Inside a robot's forearm one piece carries two gearmotors and the rear of the claw's spindle. Origin on the wrist axis, x forward, y up, z sideways.

- Tube: 76 high, 36 wide inside, centred at y −9.
- Roll motor, behind: axis y 10, pilot 16 mm, four M3 threads on a 26 mm circle. Its pinion's 14 mm shank runs forward from x 101.
- Grip motor, behind: axis y −29, pilot 12 mm, four M3 on 21 mm.
- Spindle, axis y −29: ball bearing 32 × 7 from x 113; thrust bearing 28 × 9 directly behind it.
- Idler at y −5.2, z 7.6: needle cup 12 × 8, opening forward. Gears start at x 132.
- Camera on the −z side: M4 thread at x 102, y 24.
- Two 4 mm leads must pass, each in a rubber sleeve, 4 × 5 × 13 mm.

To close the claw, the grip motor pulls a rod back with 2,450 N; the spindle returns that force through the thrust bearing. To open it, the motor pushes the rod forward with up to the same force, which the spindle returns to the tube at the forearm's front end. 50 a year.

The gears need their shafts at exact distances, so I put all the rear seats in one milled 6061 block and cut them in one set-up from the front.

It is 22 mm thick, from x 98 to 120. On the spindle's axis come a 7.3 mm deep seat for the ball bearing, a 29 mm bore for the thrust bearing, and a 6 mm floor. The grip motor bears on the back of that floor and the thrust bearing on its front. So, as the claw closes, the 2,450 N only squeezes 6 mm of metal and never reaches the tube. The motor's screws lie under the thrust washer and are countersunk flush.

The block is 35.9 × 75.55 mm, a close sliding fit in the tube, with most of the slack in height left below. Round the 32 mm seat only 1.9 mm of wall remains at the sides, 1.6 mm below and 1.3 mm towards the lower lead hole. M4 threads in one flank and the top hold the block, and two 5 mm holes pass the leads.

Opening asks more of the block. If the fingers meet something, the motor hangs on its four M3 screws, 613 N each, and the block must pass the 2,450 N to the tube. Its three M4 screws, the camera's among them, all sit 19 to 58 mm above the spindle; alone and levered like that, the top one could get 4,600 N. That would be 580 MPa on its hole in the tube's 2 mm wall, where 6061 yields at about 390. So the block has one more thread in each flank, M3 and 6 mm deep, at x 101, y −29, in the middle of the 6 mm floor. In line with the force, these two screws take 1,225 N each, or 204 MPa on the wall. That shears an M3 screw with 244 MPa, so they are M3 × 8 button screws of class 10.9. I've asked the tube's designer for a 3.4 mm hole in each side wall, at the same x and y.

The model, in build123d:

```python
"""Motor bulkhead."""

import math
from collections import namedtuple
from build123d import *

NX = (-1, 0, 0)
NY = (0, -1, 0)
PZ = (0, 0, 1)
NZ = (0, 0, -1)
ON_BASE = (Align.CENTER, Align.CENTER, Align.MIN)
PITCH = {3: 0.5, 4: 0.7, 5: 0.8, 6: 1, 8: 1.25, 10: 1.5, 12: 1}  # ISO metric; M12 is the fine thread
CLEARANCE = {3: 3.4, 4: 4.5, 5: 5.5, 6: 6.6, 8: 9}  # ISO 273, medium
DOWEL_PRESS = 0.02  # the seat that holds the needle cup is reamed so much under size
SUNK_HEAD = 2.24  # ISO 10642 head, in diameters
Bore = namedtuple("Bore", "kind d at along depth blind pitch", defaults=[None])
MOTOR_SHAFT_D, MOTOR_KEY = 8, (2, 5)  # DIN 6885 key: width, floor of the hub's keyway from the axis
Motor = namedtuple("Motor", "d length cans pilot screws shaft key shaft_d keyway", defaults=[MOTOR_SHAFT_D, MOTOR_KEY])


def bores(kind, d, points, along, depth, blind=False):
    """Holes from their mouths inward: "clear", "sunk" or "tap" for a screw of size d, "drill" or "ream" of diameter d."""
    return [Bore(kind, d, tuple(p), along, depth, blind) for p in points]


def pitch_of(hole):
    return hole.pitch or PITCH[hole.d]


def polar(radius, degrees):
    return radius * math.cos(math.radians(degrees)), radius * math.sin(math.radians(degrees))


def circle_of(count, diameter, start=0):
    return [polar(diameter / 2, start + k * 360 / count) for k in range(count)]


BEARINGS = {"6204": (20, 47, 14), "6203": (17, 40, 12), "7000": (10, 26, 8), "7003": (17, 35, 10), "6804": (20, 32, 7), "71804": (20, 32, 7),
            "51102": (15, 28, 9), "HK0808": (8, 12, 8), "RB3010": (30, 55, 10)}  # bore, outside, width
CAMERA_SCREWS = [(-24, -16), (24, 16)]
ROLL_MOTOR = Motor(32, 76, [(31, 44)], 16, circle_of(4, 26, 20), 26, 23)
GRIP_MOTOR = Motor(32, 125, [(30, 78)], 12, circle_of(4, 21, 45), 82, 0)  # encoder and motor, two stages and the thrust bearing
FOREARM_H = 80
FOREARM_W = 40
FOREARM_WALL = 2
FOREARM_MID = -9
CORE_FIT, CORE_ROOM = 0.05, 0.4  # the blocks inside the tube lie close to its top and sides; the room under them takes up the scatter of its height
CORE_H, CORE_W = FOREARM_H - 2 * FOREARM_WALL - CORE_FIT - CORE_ROOM, FOREARM_W - 2 * (FOREARM_WALL + CORE_FIT)  # screws clamp the width, which is milled to suit the measured bore
CORE_MID = FOREARM_MID + (CORE_ROOM - CORE_FIT) / 2
ROLL_Y = -29
ROLL_MOTOR_Y = 10
ROLL_TEETH = 33
ROLL_PINION_TEETH = 17
IDLER_REACH, MOTOR_REACH = (ROLL_TEETH + ROLL_PINION_TEETH) / 2, ROLL_MOTOR_Y - ROLL_Y  # an idler of the pinion's size lies between the two
IDLER_SWING = math.degrees(math.acos((IDLER_REACH ** 2 + MOTOR_REACH ** 2 - ROLL_PINION_TEETH ** 2) / (2 * IDLER_REACH * MOTOR_REACH)))
IDLER_AT = (ROLL_Y + polar(IDLER_REACH, IDLER_SWING)[0], polar(IDLER_REACH, IDLER_SWING)[1])
CRADLE_SPAN = (60, 72)
BULKHEAD_SPAN = (98, 120)
ROLL_BEARINGS = (113, 155)
BEARING_FLOAT = 0.3
BEARING_LIP_D = 29
GRIP_THRUST_X, NEEDLE = ROLL_BEARINGS[0] - BEARINGS["51102"][2], BEARINGS["HK0808"]  # the grip's pull comes back from the spindle's end into the bulkhead
CLAW_CAMERA_AT = (126, 8)
CLAW_CAMERA_SCREWS = [(CLAW_CAMERA_AT[0] + x, CLAW_CAMERA_AT[1] - y) for x, y in CAMERA_SCREWS]
WIRE_WAYS = [(-43, -14), (-11, -13.5)]
WIRE_WAY_D = 5
BULKHEAD_THREADS, ROLL_BLOCK_THREADS = (bores("tap", 4, [(x, y, CORE_W / 2)], NZ, 7.5, True) + bores("tap", 4, [(top_x, CORE_MID + CORE_H / 2, -3)], NY, 7.5, True)
                                        for x, y, top_x in ((103, -10, 113), (149, -15, 149)))
CRADLE_WAYS, BULKHEAD_WAYS = (bores("drill", WIRE_WAY_D, [(front, y, z) for y, z in WIRE_WAYS], NX, front - back) for back, front in (CRADLE_SPAN, BULKHEAD_SPAN))
ROLL_MOTOR_HOLES, GRIP_MOTOR_HOLES = (bores("sunk", 3, [(x, at + y, z) for y, z in motor.screws], NX, x - BULKHEAD_SPAN[0])
                                      for x, at, motor in ((BULKHEAD_SPAN[1], ROLL_MOTOR_Y, ROLL_MOTOR), (GRIP_THRUST_X, ROLL_Y, GRIP_MOTOR)))
BULKHEAD_NEEDLE_HOLES = bores("ream", NEEDLE[1] - DOWEL_PRESS, [(BULKHEAD_SPAN[1], *IDLER_AT)], NX, NEEDLE[2] + 0.5, True)
FLANK_THREADS = [b for s, along in ((1, NZ), (-1, PZ))  # in line with the spindle, they pass the grip's push to the tube
                 for b in bores("tap", 3, [((BULKHEAD_SPAN[0] + GRIP_THRUST_X) / 2, ROLL_Y, s * CORE_W / 2)], along, 6, True)]
BULKHEAD_HOLES = (ROLL_MOTOR_HOLES + GRIP_MOTOR_HOLES + BULKHEAD_THREADS + FLANK_THREADS + BULKHEAD_NEEDLE_HOLES + BULKHEAD_WAYS + bores("tap", 4, [(*CLAW_CAMERA_SCREWS[0], -CORE_W / 2)], PZ, 10.5, True)
                  + [Bore("ream", motor.pilot, (x, at, 0), NX, x - BULKHEAD_SPAN[0], False) for x, at, motor in ((BULKHEAD_SPAN[1], ROLL_MOTOR_Y, ROLL_MOTOR), (GRIP_THRUST_X, ROLL_Y, GRIP_MOTOR))])


def outline(points, plane=Plane.XY):
    """A closed outline through corners, rounded where a corner has a radius."""
    flat = [p[:2] for p in points]
    area = sum(a[0] * b[1] - a[1] * b[0] for a, b in zip(flat, flat[1:] + flat[:1]))
    with BuildSketch(plane) as sketch:
        Polygon(*(flat if area > 0 else flat[::-1]), align=None)
        for x, y, radius in (p for p in points if len(p) == 3):
            fillet(sketch.vertices().sort_by_distance((x, y, 0))[0], radius)
    return sketch.sketch


def section(points):
    """Half the section (radius, z) of a round piece."""
    return outline(points, Plane.XZ)


def rod(d, at, along, length, mode=Mode.ADD):
    with Locations(Plane(at, z_dir=along)):
        Cylinder(d / 2, length, align=ON_BASE, mode=mode)


def drill_size(hole):
    """The drill that opens a hole, and how deep its full diameter goes."""
    if hole.kind == "tap":
        return round(hole.d - pitch_of(hole) + 0.01, 1), hole.depth + 2 * pitch_of(hole) * hole.blind
    if hole.kind == "ream":
        return (round(round(hole.d, 1) - 0.15, 2) if hole.d <= 13.1 else round(hole.d) - 0.25), hole.depth + hole.blind
    return (hole.d if hole.kind == "drill" else CLEARANCE[hole.d]), hole.depth


def drill(holes):
    """Cuts holes in the piece being built; blind ones end in the drill's point, reamed seats have a lead-in."""
    cutters = []
    for hole in holes:
        core, deep = drill_size(hole)
        r = (hole.d if hole.kind in ("tap", "ream") else core) / 2
        mouth = SUNK_HEAD * hole.d / 2 if hole.kind == "sunk" else r + (0.3 if hole.kind == "ream" else 0)
        points = [(0, 0), (mouth, 0)] + [(r, mouth - r)] * (mouth > r) + [(r, hole.depth)]
        if hole.blind and deep > hole.depth:
            points += [(core / 2, hole.depth), (core / 2, deep)]
        points.append((0, deep + 0.3 * core * hole.blind))
        cutters.append(Plane(hole.at, z_dir=hole.along) * Solid.revolve(section(points).face(), 360, Axis.Z))
    add(cutters, mode=Mode.SUBTRACT)


def forearm_core(x):
    """The section of a block that slides into the forearm tube."""
    with BuildSketch(Plane.YZ.offset(x)) as core, Locations((CORE_MID, 0)):
        RectangleRounded(CORE_H, CORE_W, 1)
    return core.sketch


with BuildPart() as bulkhead:
    extrude(forearm_core(BULKHEAD_SPAN[0]), BULKHEAD_SPAN[1] - BULKHEAD_SPAN[0])
    rod(BEARINGS["6804"][1] + 0.01, (BULKHEAD_SPAN[1], ROLL_Y, 0), NX, BEARINGS["6804"][2] + BEARING_FLOAT, Mode.SUBTRACT)
    rod(BEARING_LIP_D, (BULKHEAD_SPAN[1], ROLL_Y, 0), NX, BULKHEAD_SPAN[1] - GRIP_THRUST_X, Mode.SUBTRACT)
    drill(BULKHEAD_HOLES)

result = bulkhead.part
```
